A toy kit has plain 2 mm steel shafts and pins running in 2.25 mm holes in plywood, and something must stop them, and the links on them, from sliding off. A child pushes it on with bare fingers and must be able to pull it off again. Taking the plywood's face as zero, a rubber band runs across the axle from 3.5 mm out. On the crank pins, two of these and a 2.5 mm link share 10 mm of length, and beside the inner one a screw head comes within 3.1 mm of the pin's axis. At the cross shaft a turning rim comes within 5.5 mm of the shaft's axis. Side forces are slight and the part may rub on wood. One robot takes 14, so we need 700,000 a year, all alike.

A hard collar would need a screw or a very exact bore. A soft ring grips by its own stretch, so I mould it in TPU with a 1.8 mm bore for the 2 mm wire. That is 11 % of stretch, which fingers can manage and which forgives tolerances on both sides.

It is 3 mm long. Beside the axle that stays short of the band at 3.5 mm, and on the crank pin two of them with the link take 8.5 of the 10 mm, so there is room for play. The outside is 5.6 mm: far inside the 5.5 mm radius left by the rim, wide enough to cover the 2.25 mm hole, and big enough to hold. The screw head beside the crank pin sets the limit: stretched on the pin, the ring grows to about 5.7 mm, a radius of 2.83 mm, and clears the head by just under 0.3 mm, so it should not be made any thicker.

Both ends of the bore have a 0.3 mm lead-in, so it goes on either way round. The outside tapers by 0.6 degrees to leave the mould, and its narrow end has a 0.4 mm radius. At 700,000 a year a simple two-plate mould is the cheapest way.

The part in FreeCAD (millimetres):

```python
"""Bush."""

from math import cos, radians, sin, tan

import FreeCAD as App
import Part
from FreeCAD import Vector

LEAD_IN = 0.3
BUSH_D, BUSH_BORE, BUSH_L, BUSH_EDGE = 5.6, 1.8, 3, 0.4
DRAFT = 0.6  # of the mouldings
SLOPE = tan(radians(DRAFT))

bore = BUSH_BORE / 2

# rounded top edge, tangent to the top and to the drafted wall
wall_angle = radians(DRAFT)
mid_angle = radians(90 + DRAFT) / 2
edge_x = BUSH_D / 2 - BUSH_L * SLOPE - BUSH_EDGE / tan(mid_angle)
edge_z = BUSH_L - BUSH_EDGE
wall_end, edge_mid, top_end = [
    Vector(edge_x + BUSH_EDGE * cos(a), 0, edge_z + BUSH_EDGE * sin(a))
    for a in (wall_angle, mid_angle, radians(90))
]

outline = Part.makePolygon([
    top_end,
    Vector(bore + LEAD_IN, 0, BUSH_L),
    Vector(bore, 0, BUSH_L - LEAD_IN),
    Vector(bore, 0, LEAD_IN),
    Vector(bore + LEAD_IN, 0, 0),
    Vector(BUSH_D / 2, 0, 0),
    wall_end,
])
edge = Part.Arc(wall_end, edge_mid, top_end).toShape()
section = Part.Face(Part.Wire(outline.Edges + [edge]))
bush = section.revolve(Vector(0, 0, 0), Vector(0, 0, 1), 360)

result = bush
Part.show(result)
```
